Design the right-hand housing of a robot's tower, which hides the lift motor. The tower stands on a turning deck. Origin: deck axis at bench level, y to the rear, in mm.

- Lift motor: its gearbox reaches from the column to x 88 at z 46 to 84. The motor stands upright on it, 38 across, centred at (68, 106), up to z 215.
- Column, aluminium: back face at y 150, M4 threads at x 14, z 95, 305, 515 and 725.
- Neighbouring cover: meets this one at x 0 behind.
- Trim strip in front: edge at x 41.5, with a fin behind the cover's edge at y 78.6.
- Deck at z 44; light band at z 776. The head plate at z 772 reaches x 54.5.
- Everything on the deck stays within a 450 mm circle.
- Drips, 70% ethanol, 4 to 40 °C.
- 200 a year, with tooling written off over two years.

The motor needs width only near the deck, so the cover is wide at the foot and narrows upward: its side reaches about x 141 at the deck, 108 at z 227 and 59 at the top. Beside the motor's upper end about 11 mm stay free, and at the top it still encloses the head plate.

It is cast in polyurethane in a soft mould, then painted. Over 400 pieces a steel mould at an assumed 15,000 euros would cost 38 euros a cover. The wall is an even 3 mm, and the shell is open towards the column, so it comes off its core sideways.

Four M4 screws hold it to the column's back. Their holes are upright slots, 7.5 mm long, because between 4 and 40 °C the plastic grows 77 × 10⁻⁶ × 36 × 315 = 0.9 mm more than the aluminium between middle and end screws. Round holes of 4.5 mm would allow only 0.25 mm.

Seventeen level grooves, 1.5 mm high and 0.6 mm deep, cross the front.

The part in build123d (millimetres):

```python
"""Flared cover."""

from collections import namedtuple
from functools import cache
from math import cos, degrees, radians, sin
from build123d import *

BASE_TURN = -40
SEAT_Z = 17.5
GEAR_Z = 20
MODULE, GEAR_TEETH, PINION_TEETH = 1.5, 168, 18
LASH = degrees(0.1 / (PINION_TEETH / 2))
DECK_Z = 30.5
PLINTH = 44
NEST_FLOOR = 50
GROOVE_TURN = 124
HEIGHT = 800
FRONT = 72
SPINE_BACK = 150
SPINE_TOP = 772
SPINE_X = 40
BAY_BACK = 126
STRIP_X = 41.5
BAND_Z = 776
STRIP_L = BAND_Z - PLINTH - 0.5
STRIP_Z = PLINTH + STRIP_L / 2
SKIN = [(44.3, 89, 103), (227, 96, 69), (410, 99, 44), (593, 97.5, 27), (774.8, 93, 19)]  # height, left face, right flare
CORNER_Y = 89
LIGHT_Z = BAND_Z + 1
VENTS = 17
VENT_Z = 82
VENT_PITCH = 40
RAIL_Y = 101.5
RAIL_Z = 77
BLOCK_Y = 77.5
RAISED = 342.5
BLOCK_Z = RAIL_Z + RAISED
BELT_Y = 106
DRIVE_Z = 65
IDLER_Z = 752
CLAMP_Y = BLOCK_Y + 2
STOP_Y = 88
STOP_Z = RAIL_Z - 8
CHAIN_X = -24.5
CHAIN_R = 18
CHAIN_H = 10
CHAIN_PITCH = 16
CHAIN_Y, CHAIN_Z = BAY_BACK - 2 * CHAIN_R - CHAIN_H, BLOCK_Z - CHAIN_PITCH
LINK, ELBOW_TURN, WRIST_TURN, ARM_Z, FORE_Z = 217, 25, -46, 458, 400
ROOT = 286
ARM_H = 28
ARM_FLOOR = 5
ARM_LID = 2
FORE_H = 27
FORE_FLOOR = 3
LEDGE = 10
PILLAR = 15
ELBOW_CENTRES = 266.4
WRIST_CENTRES = 160.1
WRIST_MOTOR_Y = WRIST_CENTRES - LINK
FORK_HOLES = (34, 41)
GRIP_DROP, GRIP_SEAM, CHASSIS_Z, CHASSIS_TOP, PLATE_Z, PLATE_TOP = 61, 32, 16, 19, 44, 48
KNOBS = [(-31, -42), (31, -42)]
KNOB_H = 2.6
LOBE_TOP = 50
PIVOT_Y = 31
PIVOT_Z = PLATE_Z + 1.5
KNOB_RISE = (0.3, 0)
RACK_Y = -63
RACK_Z = 3
RACK_H = 5
RACK_END = 52.5
SLIDE_Y = 14.5
SLIDE_X = -4.5
FINGER_T = 5
SPRING_X = (-36.5, 23.5)
SPRING_Y = 29.5
POST_T = 6
ROD_L = 2 * (POST_T - SPRING_X[0])
UP, DOWN, AHEAD, BEHIND, LEFT, RIGHT = Rot(0, 0, 0), Rot(180, 0, 0), Rot(90, 0, 0), Rot(-90, 0, 0), Rot(0, -90, 0), Rot(0, 90, 0)
BASE, TOWER, LIFT = Rot(Z=BASE_TURN), Pos(0, 0, 0), Pos(0, 0, BLOCK_Z)
ARM, FORE = Pos(0, -LINK, ARM_Z), Pos(0, -LINK, FORE_Z) * Rot(Z=ELBOW_TURN)
NOSE = FORE * Pos(0, -LINK)
WRIST = NOSE * Rot(Z=WRIST_TURN)
GRIP = WRIST * Pos(Z=-GRIP_DROP)
JAWS = [GRIP * Pos(0, RACK_Y) * Rot(Z=turn) for turn in (0, 180)]
MESH = BASE_TURN + 73 * 360 / GEAR_TEETH
BASE_DRIVE = Rot(Z=MESH) * Pos(MODULE * (GEAR_TEETH + PINION_TEETH) / 2, 0, PLINTH) * Rot(Z=-MESH) * DOWN
BASE_ROTOR = BASE_DRIVE * Rot(Z=-MESH - 180 / PINION_TEETH - LASH / 2)
LIFT_DRIVE = Pos(SPINE_X, BELT_Y, DRIVE_Z) * LEFT
ELBOW_DRIVE = ARM * Pos(0, ELBOW_CENTRES)
GRIP_DRIVE = JAWS[0] * Pos(Z=CHASSIS_TOP) * DOWN
CONTROLLER = Plane((-SPINE_X - 6, 120, 320), x_dir=(0, -1, 0), z_dir=(-1, 0, 0)).location
CHAIN_FIXED = Pos(CHAIN_X, BAY_BACK, CHAIN_Z) * AHEAD


def polar(r, angle):
    return r * cos(radians(angle)), r * sin(radians(angle))


def grid(way, xs, ys, zs):
    return [Pos(x, y, z) * way for x in xs for y in ys for z in zs]


def circle(way, d, count, z, start=0, y=0):
    return [Pos(0, y) * Pos(*polar(d / 2, start + 360 * k / count), z) * way for k in range(count)]


CLIPS = [*grid(LEFT * Rot(Z=90), [-SPINE_X], [92], (90, 160)), Pos(-SPINE_X, 120, 180) * LEFT * Rot(Z=90), *grid(RIGHT * Rot(Z=90), [SPINE_X], [120], (270, 390))]
LIGHT_CLIPS = grid(LEFT * Rot(Z=90), [-SPINE_X], [95], (480, 600, 720))
SIDE_CLIP, LID_CLIPS = Pos(32, 247.5, 12) * RIGHT * Rot(Z=90), grid(UP, [0], (170, 76), [ARM_H + ARM_LID])
Screw = namedtuple("Screw", "kind d length frame places")
CAP, BUTTON, SUNK, GRUB = "ISO4762", "ISO7380", "ISO10642", "ISO4026"
CLEAR = {2: 2.4, 2.5: 2.9, 3: 3.4, 4: 4.5, 5: 5.5}
FLANGE = grid(DOWN, (-16.5, 16.5), (-16.5, 16.5), [-5])
CONTROLLER_HOLES = grid(UP, (-22, 22), (-65, 65), [1.6])
SCREWS = {
    "Bearing screw": Screw(CAP, 5, 20, BASE, circle(UP, 105, 8, SEAT_Z + 9.6, 22.5)),
    "Gear screw": Screw(CAP, 4, 12, BASE, circle(UP, 231, 6, GEAR_Z + 3.6, 15)),
    "Post screw": Screw(CAP, 4, 12, BASE, [Pos(Z=5) * DOWN]),
    "Nest screw": Screw(SUNK, 4, 20, BASE, [Pos(Z=NEST_FLOOR)]),
    "Deck screw": Screw(CAP, 5, 20, TOWER, circle(UP, 65, 8, PLINTH - 5.5, GROOVE_TURN + 22.5)),
    "Spine screw": Screw(CAP, 5, 20, TOWER, grid(DOWN, (-34, 0, 34), [145], [DECK_Z + 5.5]) + [Pos(0, 107.5, DECK_Z + 5.5) * DOWN]),
    "Stop screw": Screw(CAP, 4, 16, TOWER, [Pos(3, STOP_Y, DECK_Z + 5.5) * DOWN]),
    "Bumper screw": Screw(CAP, 6, 16, TOWER, [Pos(-9, STOP_Y, STOP_Z) * LEFT]),
    "Rail screw": Screw(CAP, 3, 14, TOWER, grid(AHEAD, [0], [RAIL_Y - 8], range(RAIL_Z + 17, SPINE_TOP, 60))),
    "Base servo screw": Screw(CAP, 3, 12, TOWER, [BASE_DRIVE * p for p in FLANGE]),
    "Lift servo screw": Screw(CAP, 3, 10, TOWER, [LIFT_DRIVE * p for p in FLANGE]),
    "Idler screw": Screw(CAP, 5, 12, TOWER, [Pos(SPINE_X + 1, BELT_Y, IDLER_Z) * RIGHT]),
    "Controller screw": Screw(CAP, 3, 12, TOWER, [CONTROLLER * p for p in CONTROLLER_HOLES]),
    "Tower clip screw": Screw(BUTTON, 3, 6, TOWER, [p * Pos(Z=1.5) for p in CLIPS + LIGHT_CLIPS]),
    "Head screw": Screw(BUTTON, 4, 12, TOWER, grid(UP, (-34, 0, 34), [145], [BAND_Z]) + [Pos(0, 107.5, BAND_Z)]),
    "Strip screw": Screw(BUTTON, 2.5, 6, TOWER, [Pos(Z=STRIP_Z) * Rot(Y=a) * p for a in (0, 180) for p in grid(RIGHT, [STRIP_X], [82.7], range(-310, 300, 200))]),
    "Chain screw": Screw(SUNK, 3, 8, TOWER, [CHAIN_FIXED * p for p in grid(UP, [0], (9.5, 18.5), [2.5])]),
    "Light screw": Screw(CAP, 3, 6, TOWER, grid(UP, (-55, 28), [108], [LIGHT_Z + 1.6])),
    "Cover screw": Screw(BUTTON, 4, 12, TOWER, grid(BEHIND, (-14, 14), [SPINE_BACK + 3.8], range(95, SPINE_TOP, 210))),
    "Cap screw": Screw(CAP, 3, 10, TOWER, grid(DOWN, (-50, 45), [132], [SPINE_TOP])),
    "Block screw": Screw(CAP, 4, 8, LIFT, grid(AHEAD, (-13, 13), [BLOCK_Y - 3.5], (15.5, 41.5))),
    "Clamp screw": Screw(CAP, 3, 20, LIFT, grid(AHEAD, [30.5], [CLAMP_Y], (9.5, 18.5))),
    "Carriage chain screw": Screw(CAP, 3, 8, LIFT, grid(AHEAD, [CHAIN_X + 3.5], [CHAIN_Y - 8], (9.5, 18.5))),
    "Arm screw": Screw(CAP, 4, 12, ARM, grid(AHEAD, (-19, 19), [ROOT - 5], (9.5, 19))),
    "Elbow collar screw": Screw(BUTTON, 4, 12, ARM, circle(UP, 48, 4, ARM_FLOOR, 45)),
    "Elbow servo screw": Screw(CAP, 3, 10, ARM, circle(UP, 28, 4, ARM_FLOOR, 45, ELBOW_CENTRES)),
    "Elbow fork screw": Screw(BUTTON, 3, 6, ARM, grid(UP, [0], FORK_HOLES, [ARM_H + 1.5])),
    "Arm lid screw": Screw(BUTTON, 3, 8, ARM, grid(UP, (-29, 29), range(52, ROOT, 45), [ARM_H + ARM_LID]) + [p * Pos(Z=1.5) for p in LID_CLIPS]),
    "Arm clip screw": Screw(BUTTON, 3, 6, ARM, [SIDE_CLIP * Pos(Z=1.5)]),
    "Arm cover screw": Screw(CAP, 3, 14, ARM, grid(DOWN, (-20, 20), [225], [-3]) + [Pos(0, 100, -3) * DOWN]),
    "Elbow shaft screw": Screw(CAP, 4, 20, FORE, circle(DOWN, 38, 4, FORE_H - 15.5, 45)),
    "Wrist collar screw": Screw(SUNK, 3, 8, FORE, circle(UP, 33.5, 4, FORE_FLOOR, 45, -LINK)),
    "Wrist servo screw": Screw(CAP, 3, 8, FORE, grid(DOWN, (-19.5, 19.5), [WRIST_MOTOR_Y], [LEDGE - 4])),
    "Wrist fork screw": Screw(BUTTON, 3, 6, FORE, [Pos(0, FORK_HOLES[1] - LINK, PILLAR + 1.5)]),
    "Forearm lid screw": Screw(SUNK, 3, 16, FORE, [Pos(0, FORK_HOLES[0] - LINK, PILLAR + 10.5)]),
    "Forearm board screw": Screw(BUTTON, 3, 6, FORE, grid(UP, [0], (-88, -160), [PILLAR + 1.6])),
    "Forearm cover screw": Screw(CAP, 3, 20, FORE, grid(DOWN, (-20, 20), [-110], [LEDGE - 5])),
    "Wrist plate screw": Screw(SUNK, 3, 8, GRIP, circle(UP, 28, 4, PLATE_TOP, 45)),
    "Pivot screw": Screw(BUTTON, 4, 12, GRIP, [Pos(0, PIVOT_Y, PIVOT_Z + 2.5)]),
    "Pivot post screw": Screw(BUTTON, 4, 8, GRIP, [Pos(0, PIVOT_Y, CHASSIS_Z) * DOWN]),
    "Knob screw": Screw(SUNK, 2.5, 8, GRIP, [Pos(*p, LOBE_TOP + KNOB_H + rise) for p, rise in zip(KNOBS, KNOB_RISE)]),
    "Actuator screw": Screw(CAP, 2, 5, GRIP, [Pos(x, y + dy, CHASSIS_TOP + 2.5) for x, y in KNOBS for dy in (-10.5, 10.5)]),
    "Grip motor screw": Screw(CAP, 2, 5, GRIP, grid(UP, [0], (RACK_Y - 9, RACK_Y + 9), [CHASSIS_TOP + 2])),
    "Camera screw": Screw(CAP, 2, 5, GRIP, grid(UP, (-16, 16), [-83], [CHASSIS_TOP + 2])),
    "Gripper board screw": Screw(CAP, 3, 8, GRIP, [Pos(0, 19, CHASSIS_TOP + 4.6)]),
    "Gripper lid screw": Screw(CAP, 2.5, 16, GRIP, grid(UP, (-17, 17), [-43], [GRIP_SEAM])),
    "Rod post screw": Screw(CAP, 2.5, 10, GRIP, grid(DOWN, ((POST_T - ROD_L) / 2, (ROD_L - POST_T) / 2), [RACK_Y + SPRING_Y - 8], [CHASSIS_Z - 7.5])),
    "Slide screw": Screw(CAP, 2, 5, GRIP, grid(DOWN, range(-30, 31, 15), (RACK_Y - SLIDE_Y, RACK_Y + SLIDE_Y), [CHASSIS_Z - 2.3])),
    "Rack screw": Screw(CAP, 2, 5, JAWS[0], [Rot(Z=a) * p for a in (0, 180) for p in grid(DOWN, (SLIDE_X - 6.5, SLIDE_X + 6.5), (-SLIDE_Y - 6, -SLIDE_Y + 6), [RACK_Z + 2.2])]),
    "Finger screw": Screw(CAP, 2.5, 10, JAWS[0], [Rot(Z=a) * p for a in (0, 180) for p in grid(RIGHT, [RACK_END + FINGER_T], (-7, 7), [RACK_Z + RACK_H / 2])]),
    "Shell screw": Screw(CAP, 3, 10, GRIP, grid(DOWN, (-31, 31), [-19], [CHASSIS_Z - 2.5]) + [Pos(10, 28, CHASSIS_Z - 2.5) * DOWN]),
    "Base pinion screw": Screw(GRUB, 4, 5, BASE_ROTOR, [Pos(8.5, 0, 9.5) * RIGHT]),
    "Lift pulley screw": Screw(GRUB, 4, 5, LIFT_DRIVE, [Pos(8.5, 0, 9) * RIGHT]),
    "Elbow pinion screw": Screw(GRUB, 3, 4, ELBOW_DRIVE, [Pos(6, 0, 6.4) * RIGHT]),
    "Grip pinion screw": Screw(GRUB, 2, 3, GRIP_DRIVE, [Pos(4, 0, 8) * RIGHT]),
}
CUT = Mode.SUBTRACT


def prism(points, z0, z1, mode=Mode.ADD, plane=Plane.XY):
    """An extruded polygon; a third number rounds that corner."""
    with BuildSketch(plane.offset(z0), mode=Mode.PRIVATE) as section:
        outline(points)
    extrude(section.sketch, z1 - z0, dir=plane.z_dir, mode=mode)


def outline(points):
    shape = Polygon(*[p[:2] for p in points], align=None)
    for x, y, r in (p for p in points if len(p) > 2 and p[2]):
        shape = fillet(shape.vertices().sort_by_distance((x, y))[0], r)


def block(x0, x1, y0, y1, z0, z1, mode=Mode.ADD, r=0, plane=Plane.XY):
    prism([(x0, y0, r), (x1, y0, r), (x1, y1, r), (x0, y1, r)], z0, z1, mode, plane)


def slot(length, width, z0, z1, mode=Mode.ADD, at=(UP,), turn=90):
    with BuildSketch(*[Plane(p).offset(z0) for p in at], mode=Mode.PRIVATE) as section:
        SlotOverall(length, width, rotation=turn)
    extrude(section.sketch, z1 - z0, mode=mode)


def seats(name, frame=None):
    """Where these screws stand, seen from another frame than their own if one is given."""
    screw = SCREWS[name]
    return [frame.inverse() * screw.frame * p for p in screw.places] if frame else screw.places


def skin(row, grow=0, z=None):
    """The tower's outline at one of its rows."""
    height, left, flare = row
    with BuildSketch(Plane.XY.offset(height if z is None else z), mode=Mode.PRIVATE) as section:
        Polygon((-SPINE_X, FRONT + 1), (SPINE_X, FRONT + 1), (SPINE_X + flare, FRONT + 1 + 0.08 * flare), (SPINE_X + 0.8 * flare, 128),
                (SPINE_X + 0.42 * flare, SPINE_BACK + 3), (-left, SPINE_BACK + 3), (-left, CORNER_Y), align=None)
        if grow:
            offset(amount=grow, kind=Kind.INTERSECTION)
        fillet(section.vertices().sort_by(Axis.Y)[2:], max(4 + grow, 1))
    return section.sketch


@cache
def tower_shell():
    with BuildPart() as shell:
        loft([skin(row) for row in SKIN])
        loft([skin(row, -3) for row in SKIN], mode=CUT)
        block(-STRIP_X - 0.2, STRIP_X + 0.2, 0, 100, 0, HEIGHT, CUT)
        slot(7.5, CLEAR[4], -5, 0, CUT, seats("Cover screw"))  # take up shrinkage and warmth
    return shell.part


with BuildPart() as cover:
    add(tower_shell())
    block(-200, 0.2, 0, 200, 0, HEIGHT, CUT)
    with Locations(*grid(Rot(Z=4.57), [SPINE_X], [FRONT + 1], range(VENT_Z, VENT_Z + VENTS * VENT_PITCH, VENT_PITCH))):
        Box(220, 1.2, 1.5, mode=CUT)

result = cover.part
```
